- Turns a butterfly disc in a 70 mm waterway at 14 bar. The same stem must serve two hand valves and one motor valve.
- Datum: the valve's centre; distances run toward the drive.
- Disc: a 9 mm bore right through, squared to 9 mm from 21 to 35.6.
- Rubber liner, out to 41 on both sides: a hole of 12 on the drive side and 8.5 on the far side. The holes may sit slightly out of line.
- Housing: a 16 mm bore from 41 to 76, which must be sealed by a 13 × 2 O-ring; on the far side a blind 9 mm bore to −51.
- Hand valve: a retaining plate with a 12.6 bore from 76 to 84, then a knob with a 9.15 square from 84.5 to 98, kept by an M5 screw on the axis.
- Motor valve: the 16 mm bore runs on to 86; then comes a 9 mm square socket, closed at 98.
- Loads: 5.4 kN on the disc; 7 N m to turn, 35 N m if the motor valve jams.
- 180 a year, in fresh water.

A jammed motor valve sets the material. 35 N m on an 8.85 mm square gives 35,000 / (0.208 × 8.85³) = 243 MPa of shear or more, too much for soft 304, so the stem is turned from heat-treated 420. A PTFE coat cuts friction under the disc's 5.4 kN.

The diameters step up toward the drive: 8.92 through the disc and the far bore, 12.4 through the liner, 15.92 in the housing. It therefore enters from one side. A tapered tip draws the holes of liner and disc into line.

Two squares are milled. The one in the disc is 8.94, for little lost motion; the outer one is 8.85, to enter both the knob and the motor's socket. Left at the neck's 12.4, its corners could be 0.3 too wide for the motor, as a 9 mm socket to ISO 5211 need only clear 12.1. The end from 84.5 to 98 is therefore turned down to 12.

The 15.92 part ends in a shoulder at 75.8, just under the hand valve's plate, so water cannot push the stem out. In the motor valve the socket's floor holds it. A groove at 62 holds the O-ring, and the end is tapped M5.

CAD program (FreeCAD, mm):

```python
"""Valve stem. Its tapered tip draws the holes of liner and disc into line."""

import FreeCAD as App
import Part
from FreeCAD import Vector

PITCH = {3: 0.5, 4: 0.7, 5: 0.8, 6: 1, 8: 1.25, 10: 1.5, 12: 1.75, 16: 2}
BONNET_Z = 76
BORE = 70
SEAT_D = 82
STEM_D = 16
SQUARE = 9
BONNET_T = 8


def half(profile):
    """The half section (radius, z) of a round piece."""
    points = [Vector(r, 0, z) for r, z in profile]
    return Part.Face(Part.makePolygon(points + points[:1]))


def block(size, z0, z1):
    return Part.makeBox(size, size, z1 - z0, Vector(-size / 2, -size / 2, z0))


def drill(shape, d, depth, z):
    return shape.cut(Part.makeCylinder(d / 2, depth, Vector(0, 0, z - depth)))


def tap(shape, m, depth, z):
    """Blind threads, with the tap drill running two pitches on."""
    shape = drill(shape, m, depth, z)
    return drill(shape, round(m - PITCH[m], 1), depth + 2 * PITCH[m], z)


def groove(r, z, wide, deep):
    """Four corners of a groove in a profile that runs toward +z."""
    return [(r, z), (r - deep, z), (r - deep, z + wide), (r, z + wide)]


LINER_D = SEAT_D + 0.4
STEM_NECK = 12.4
DISC_R, DISC_SQUARE = BORE / 2 + 0.6, 21
STEM_RING_Z, STEM_TOP = 62, 98
STEM_END_D = 12  # over the outer square's corners; a 9 mm socket to ISO 5211 need only clear 12.1
STEM_SQUARES = [(DISC_SQUARE + 0.5, DISC_R - 0.1, SQUARE - 0.06), (BONNET_Z + BONNET_T + 0.5, STEM_TOP, SQUARE - 0.15)]  # from, to and across flats: in the disc, and in a knob or the actuator's 9 mm socket to ISO 5211


def stem_profile():
    r, a, b, step, neck = STEM_D / 2 - 0.04, SQUARE / 2 - 0.04, STEM_NECK / 2, STEM_SQUARES[0][0], LINER_D / 2
    return [(0, -50), (a - 1.5, -50), (a, -47), (a, step), (b, step), (b, neck), (r - 0.5, neck), (r, neck + 0.5), *groove(r, STEM_RING_Z - 1.3, 2.65, 1.55), (r, BONNET_Z - 0.2), (b, BONNET_Z - 0.2), (b, STEM_SQUARES[1][0]), (STEM_END_D / 2, STEM_SQUARES[1][0]), (STEM_END_D / 2, STEM_TOP), (0, STEM_TOP)]


part = half(stem_profile()).revolve(Vector(0, 0, 0), Vector(0, 0, 1), 360)
for z0, z1, flats in STEM_SQUARES:
    part = part.cut(block(20, z0, z1).cut(block(flats, z0, z1)))
part = tap(part, 5, 11, STEM_TOP)

result = part
Part.show(result)
```
